In a pan-tilt gearbox, this pinion takes torque from a brass worm wheel and drives the first spur wheel. It turns on a fixed, hardened and ground stud of 2.38 mm. Measured up from the case floor, the spur wheel, 49 teeth of module 0.4 with a profile shift of -0.35, lies from 0.6 to 3.2 mm, 12 mm away; the worm wheel, with a 3.5 mm bore, must sit from 6.4 to 8.8 mm and turn with the pinion; the stud's head starts at 8.9 mm. The torque is 0.06 N m running and 0.11 N m stalled, at up to 120 rpm in grease. Twenty years bring under a million load cycles a flank. Each year takes 3,000.

A 12 mm centre distance with 49 teeth of module 0.4 leaves 11 teeth for the pinion. So few would be undercut, so the profile is shifted by +0.35, which matches the wheel's -0.35. The shift also lifts the tooth roots to 3.68 mm and leaves 0.63 mm of steel over the bore.

The part is 8.7 mm long, 0.2 mm less than the space under the stud's head. Teeth run over the lower 6.3 mm. Only 2.6 mm of them mesh; the rest carry the worm wheel at its height, and their ends form its shoulder. Above them a knurled 3.52 mm spigot takes the press fit.

At 28 N of tooth force running and 50 N stalled, the flanks bear 880 and 1170 MPa. For under a million load cycles, 42CrMo4 tempered to 320 HV is allowed 1070 and 1270, so it needs no hardening. The bore is reamed to 2.41 mm and runs in grease on the ground stud. Both ends have slim 30 degree lead-ins, because the spigot's wall is only 0.55 mm.

CAD program (FreeCAD, mm):

```python
"""First pinion, drawn upside down: z = 0 is the spigot's end, 8.8 mm above the case floor, and +z points down to the floor."""

import math
import FreeCAD as App
import Part
from FreeCAD import Vector

BOX_H = 25
CASE_FLOOR = 1.4
MOTOR_Z = -16
PLAY, RUN, PRESS, EDGE = 0.1, 0.03, 0.02, 0.3  # end play; running clearance and interference on diameter; lead-in chamfers
LEAD_ANGLE = 30  # of the lead-ins on the thin ends of the pinions, from the axis
STUD_D = 2.38
PRESSURE_ANGLE = 20
BACKLASH = 0.04
WORM_WHEEL_W = 2.4
MODULE = 0.4
PINION_TEETH = 11
PINION_SHIFT = 0.35
SPIGOT_D = 3.5  # knurled, in the wheel of the stage before; a hardened wheel's bore is ground down to its core, which the knurl bites
FLOOR_Z = CASE_FLOOR - BOX_H
LEAD_IN = EDGE * math.tan(math.radians(LEAD_ANGLE))
WORM_WHEEL_Z = MOTOR_Z - WORM_WHEEL_W / 2
SPIGOT_L = WORM_WHEEL_W
PINION_L = WORM_WHEEL_Z + WORM_WHEEL_W - FLOOR_Z - PLAY
PINION_BORE = STUD_D + RUN


def polar(radius, angle):
    return Vector(radius * math.cos(math.radians(angle)), radius * math.sin(math.radians(angle)), 0)


def turned(profile):
    """The half section through these (diameter, z) points."""
    points = [Vector(d / 2, 0, z) for d, z in profile]
    return Part.Face(Part.makePolygon(points + points[:1]))


def teeth_outline(module, teeth, shift):
    """Involute teeth, one of them on +x."""
    alpha = math.radians(PRESSURE_ANGLE)
    pitch = module * teeth / 2
    base, root, tip = pitch * math.cos(alpha), pitch - (1.25 - shift) * module, pitch + (1 + shift) * module
    thick = module * (math.pi / 2 + 2 * shift * math.tan(alpha)) - BACKLASH
    start = max(base, root)

    def flank(r, k, side):
        roll = math.acos(min(base / r, 1))
        half = thick / 2 / pitch + math.tan(alpha) - alpha - math.tan(roll) + roll
        return polar(r, k * 360 / teeth + side * math.degrees(half))

    edges = []
    for k in range(teeth):
        middle = 0.55 * start + 0.45 * tip
        if start > root:
            edges.append(Part.LineSegment(flank(root, k, -1), flank(start, k, -1)).toShape())
        edges.append(Part.Arc(flank(start, k, -1), flank(middle, k, -1), flank(tip, k, -1)).toShape())
        edges.append(Part.Arc(flank(tip, k, -1), polar(tip, k * 360 / teeth), flank(tip, k, 1)).toShape())
        edges.append(Part.Arc(flank(tip, k, 1), flank(middle, k, 1), flank(start, k, 1)).toShape())
        if start > root:
            edges.append(Part.LineSegment(flank(start, k, 1), flank(root, k, 1)).toShape())
        edges.append(Part.Arc(flank(root, k, 1), polar(root, (k + 0.5) * 360 / teeth), flank(root, k + 1, -1)).toShape())
    return Part.Face(Part.Wire(edges))


def spigot_profile():
    """The (diameter, z) points of a pinion's spigot, from its end to its teeth."""
    d = SPIGOT_D + PRESS
    return [(d - 2 * LEAD_IN, 0), (d, EDGE), (d, SPIGOT_L)]


spigot = turned([(0, 0), *spigot_profile(), (0, SPIGOT_L)]).revolve(Vector(0, 0, 0), Vector(0, 0, 1), 360)
teeth = teeth_outline(MODULE, PINION_TEETH, PINION_SHIFT)
teeth.translate(Vector(0, 0, SPIGOT_L))
part = spigot.fuse(teeth.extrude(Vector(0, 0, PINION_L - SPIGOT_L))).removeSplitter()

mouth_d = PINION_BORE + 2 * LEAD_IN
bore = turned([
    (0, 0), (mouth_d, 0), (PINION_BORE, EDGE),
    (PINION_BORE, PINION_L - EDGE), (mouth_d, PINION_L), (0, PINION_L),
]).revolve(Vector(0, 0, 0), Vector(0, 0, 1), 360)

result = part.cut(bore)
Part.show(result)
```
